This part ties the moving end of a cable chain to a gantry's vertical module, which runs along the front of a beam while the chain lies behind it. Datum: the module's back face, its centre line and its upper end. Left is toward the beam's motor.
- Module: M5 threads 18 mm either side of centre, 20 and 40 mm down. A fifth M5 thread for an earth lead is 30 mm left, 30 mm down.
- Chain end: underside 58.5 mm down, M5 holes 58 mm left, 131 and 151 mm back. From its pivot, 21 mm left, the end reaches to 71 mm left. It is fitted from above.
- The beam's motor passes below, its top 78.5 mm down. Sensor leads must be tied up in the gap between.
- Load: 20 N of chain and cables, with no more than 1 mm of sag.
- 150 a year.

The chain lies well behind the module and off to one side, so the shelf has to reach 168 mm back and lean to the left. I cut it from 4 mm 5052-H32 and fold it once. A leg 57 mm high lies on the module's back.

Thickness follows from the sag. With 20 N at 142 mm and a mean width of 80 mm, the shelf bends 20 × 142³ / (3 × 70,000 × 427) = 0.6 mm. Twist adds 0.2 mm, and 2 mm sheet gives eight times both.

The shelf is 102 mm wide at the bend, where the moment is greatest. Its sides then swing left to a pad 52 mm wide under the chain end. Two self-clinching M5 studs take the end from above. The underside clears the motor by 16 mm, and three M3 threads there hold ties for the leads. Four screws fix the leg, and a fifth hole lets the earth screw through into the module.

The part in FreeCAD (millimetres):

```python
"""Y chain bracket.

The origin lies on the module's back face and centre line, level with the shelf's underside, 62.5 mm below the module's upper end.
x runs right, y back, z up.
"""

import FreeCAD as App
import Part
from FreeCAD import Vector

UP, BACK, FRONT = Vector(0, 0, 1), Vector(0, 1, 0), Vector(0, -1, 0)
CLEARANCE = {3: 3.4, 4: 4.5, 5: 5.5, 6: 6.6}  # ISO 273, medium


def both(size, about=0):
    return about - size, about + size


TIE_SCREW = 7.5
WIDE_SLIDER_TOP = 78
SLIM_HALF = 51
Z_BOLT_ROW = 18
ADAPTER_T = 20
BEAM_Y, CARRIAGE_X, COLUMN_Z = 420, 405, 429
COLUMN_Y = BEAM_Y - WIDE_SLIDER_TOP - ADAPTER_T
STOUT = 4
CHAIN_HIGH, CHAIN_STUD_X = 37, 37
Y_CHAIN_WIDE, Y_CHAIN_REACH, Y_CHAIN_RISE = 38, 366, 100
Y_CHAIN_ORIGIN = Vector(18, 463, 289)
MOVING_STUDS = [Y_CHAIN_ORIGIN + Vector(Y_CHAIN_REACH - CHAIN_STUD_X, y, Y_CHAIN_RISE - CHAIN_HIGH / 2)
                for y in both(Y_CHAIN_WIDE / 2 - 9)]

AT = Vector(CARRIAGE_X, COLUMN_Y, MOVING_STUDS[0].z - STOUT)
HEIGHT, DEPTH = 57, 168
SCREWS = (20, 40)
PLAN = [(-SLIM_HALF, 0), (SLIM_HALF, 0), (SLIM_HALF, 10), (-22, DEPTH), (-74, DEPTH), (-74, 110), (-SLIM_HALF, 10)]  # shelf
SHELF = Vector(0, 10, 0)
SHELF_WAY = App.Rotation(UP, 15).multVec(BACK)
SHELF_TIES = (22, 52, 92)
Z_EARTH = Vector(CARRIAGE_X - 30, COLUMN_Y, COLUMN_Z - 30)
BLUNT = 3


def prism(points, way):
    return Part.Face(Part.makePolygon(points + points[:1])).extrude(way)


def round_edges(shape, radius, middles):
    """Fillet the edges that have their middles at these points."""
    edges = [e for e in shape.Edges if any(e.CenterOfMass.distanceToPoint(m) < 1e-4 for m in middles)]
    return shape.makeFillet(radius, edges)


def drill(d, way, points):
    return [Part.makeCylinder(d / 2, STOUT, point, way) for point in points]


plan = prism([Vector(x, y, 0) for x, y in PLAN], Vector(0, 0, HEIGHT))
plan = round_edges(plan, 5, [Vector(x, y, HEIGHT / 2) for x, y in PLAN[3:6]])

section = [(0, HEIGHT), (0, 0), (DEPTH, 0), (DEPTH, STOUT), (STOUT, STOUT), (STOUT, HEIGHT)]
sheet = prism([Vector(-2 * SLIM_HALF, y, z) for y, z in section], Vector(4 * SLIM_HALF, 0, 0))
sheet = round_edges(sheet, 2 * STOUT, [Vector(0, 0, 0)])
sheet = round_edges(sheet, STOUT, [Vector(0, STOUT, STOUT)])

bracket = plan.common(sheet).removeSplitter()
bracket = round_edges(bracket, BLUNT, [Vector(x, STOUT / 2, HEIGHT) for x in both(SLIM_HALF)])

holes = []
# Z base
holes += drill(CLEARANCE[5], FRONT, [Vector(x, STOUT, COLUMN_Z - down - AT.z) for down in SCREWS for x in both(Z_BOLT_ROW)])
# studs
holes += drill(5, UP, [Vector(p.x - AT.x, p.y - AT.y, 0) for p in MOVING_STUDS])
# earth
holes += drill(CLEARANCE[5], BACK, [Z_EARTH - AT])
# cable ties
holes += drill(3, UP, [SHELF + SHELF_WAY * (x + TIE_SCREW) for x in SHELF_TIES])

result = bracket.cut(holes)
Part.show(result)
```
